The tool end of our robot hangs on its last wrist joint by a ring, and that ring is yours. Zero is the joint face; plus points toward the wrist.

The wrist's flange is 70.9 mm across and 5 thick. Ten M3 screws stand in your ring on a 62 circle, every 30° except 0 and 180°, and reach 4.5 deep. The flange is twisted over their heads, and an M2.5 screw in its rim, at 0° and 2.5 above the face, then sets the angle. A rubber band seals on your outer edge at +4, 75 across.

On the other side, at −5.5, is the rim of the tool body: 54 inside, 75 outside. Wires and the tall parts of a circuit board need an opening of at least 45.

The joint can twist the tool with 34 N·m. The arm's earth reaches the tool flange through your ring. IP54. We build 1,500 arms a year.

A separate ring lets the circuit board go into the tool body before the body is closed.

The ring is 5.5 mm thick, with a lip 4 mm high, bored to 71, that centres the flange. A notch in the lip takes the M2.5 screw. It also cuts a 2.8 mm gap in the rubber band's seat, so for IP54 it is filled with flange sealant, which goes on both faces of the ring too. On the other side a 53.96 mm pilot, 1.5 long, centres the ring in the tool body. The opening is 48 mm.

The M3 threads take the places at 30° steps, so the ring's own screws go between them: twelve M2.5 on a 63 mm circle, countersunk because the wrist's flange lies flat over them. Against 34 N·m each carries 34 / 0.0315 / 12 = 90 N. At a friction of 0.15 that needs 600 N of clamping, or 177 MPa in the screw. Four screws would need three times that.

It is turned from 6061-T6 tube, milled and anodised. Both joint faces, the M3 threads and the countersinks stay bare, because anodising would block the earth. The sealant on the faces can insulate too, so the screws must be able to carry it.

The model, in FreeCAD:

```python
"""Tool ring."""

import math
import FreeCAD as App
import Part
from FreeCAD import Vector

SLIP = 0.04
LEAD = 0.4  # lead-in chamfer
THREAD_PITCH = {3: 0.5}
THREAD_CLEAR = {2.5: 2.9}
LIP_WALL = 2
COUPLING_ANGLES = [a for a in range(0, 360, 30) if a % 180]
BOLT_ENGAGE = 1.5  # pitches of thread beyond a screw's tip

# small module
NECK = 37.5
LIP = 4
PLATE = 5
SPIGOT = NECK - LIP_WALL
COUPLING_R = 31
COUPLING_D = 3
COUPLING_LENGTH = 10
COUPLING_WASHER = 0.5
COUPLING_CLOCK = 2.5
GRIP = PLATE + COUPLING_WASHER

# tool
TOOL_RING = 5.5
TOOL_RING_BORE = 24
TOOL_ROOM = 27
TOOL_SCREW_R = 31.5
TOOL_SCREW_ANGLES = range(15, 360, 30)

AXIS_Z = Vector(0, 0, 1)


def polar(r, degrees):
    return Vector(r * math.cos(math.radians(degrees)), r * math.sin(math.radians(degrees)), 0)


def chamfered(points):
    """A closed outline of (r, z) corners; a third number chamfers its corner."""
    out = []
    for k, (r, z, *size) in enumerate(points):
        for other in (points[k - 1], points[(k + 1) % len(points)]) if size else ():
            share = size[0] / math.hypot(other[0] - r, other[1] - z)
            out.append((r + (other[0] - r) * share, z + (other[1] - z) * share))
        if not size:
            out.append((r, z))
    return out


def half_section(points):
    corners = [Vector(r, 0, z) for r, z in chamfered(points)]
    return Part.Face(Part.makePolygon(corners + corners[:1]))


def tap_drill(d):
    return round((d - THREAD_PITCH[d]) * 20) / 20


def tapped(d, depth):
    """A thread that runs down from z = 0, with the tap drill's run-out and point, which come out at the back of this ring."""
    core, end = tap_drill(d) / 2, depth + 1.6 * THREAD_PITCH[d]
    section = half_section([(0, 0), (d / 2, 0), (d / 2, -depth), (core, -depth), (core, -end), (0, -end - 0.6 * core)])
    return section.revolve(Vector(0, 0, 0), AXIS_Z, 360)


def thread_depth(d, engaged):
    return round(engaged + BOLT_ENGAGE * THREAD_PITCH[d] + 0.05, 1)


def port_cuts():
    """Ten threads and the clocking notch."""
    thread = tapped(COUPLING_D, thread_depth(COUPLING_D, COUPLING_LENGTH - GRIP))
    cuts = [thread.translated(polar(COUPLING_R, a)) for a in COUPLING_ANGLES]
    width = COUPLING_CLOCK + 0.3
    cuts.append(Part.makeBox(8, width, LIP, Vector(NECK - 4, -width / 2, 0.5)))
    return cuts


def tool_ring_profile():
    pilot = TOOL_ROOM - SLIP / 2
    return [(TOOL_RING_BORE, -TOOL_RING - 1.5, 0.3), (pilot, -TOOL_RING - 1.5, LEAD), (pilot, -TOOL_RING), (NECK, -TOOL_RING, 0.3), (NECK, LIP, 0.3),
            (SPIGOT, LIP, LEAD), (SPIGOT, 0), (TOOL_RING_BORE, 0, 0.5)]


def countersunk_hole(radius, sink_radius, depth):
    """A hole down from z = 0 with a 90 degree countersink."""
    down = Vector(0, 0, -1)
    hole = Part.makeCylinder(radius, depth, Vector(0, 0, 0), down)
    sink = Part.makeCone(sink_radius, 0, sink_radius, Vector(0, 0, 0), down)
    return hole.fuse(sink)


ring = half_section(tool_ring_profile()).revolve(Vector(0, 0, 0), AXIS_Z, 360)
ring = ring.cut(port_cuts())
screw_hole = countersunk_hole(THREAD_CLEAR[2.5] / 2, 2.8, TOOL_RING + 3)
ring = ring.cut([screw_hole.translated(polar(TOOL_SCREW_R, a)) for a in TOOL_SCREW_ANGLES])

result = ring.removeSplitter()
Part.show(result)
```
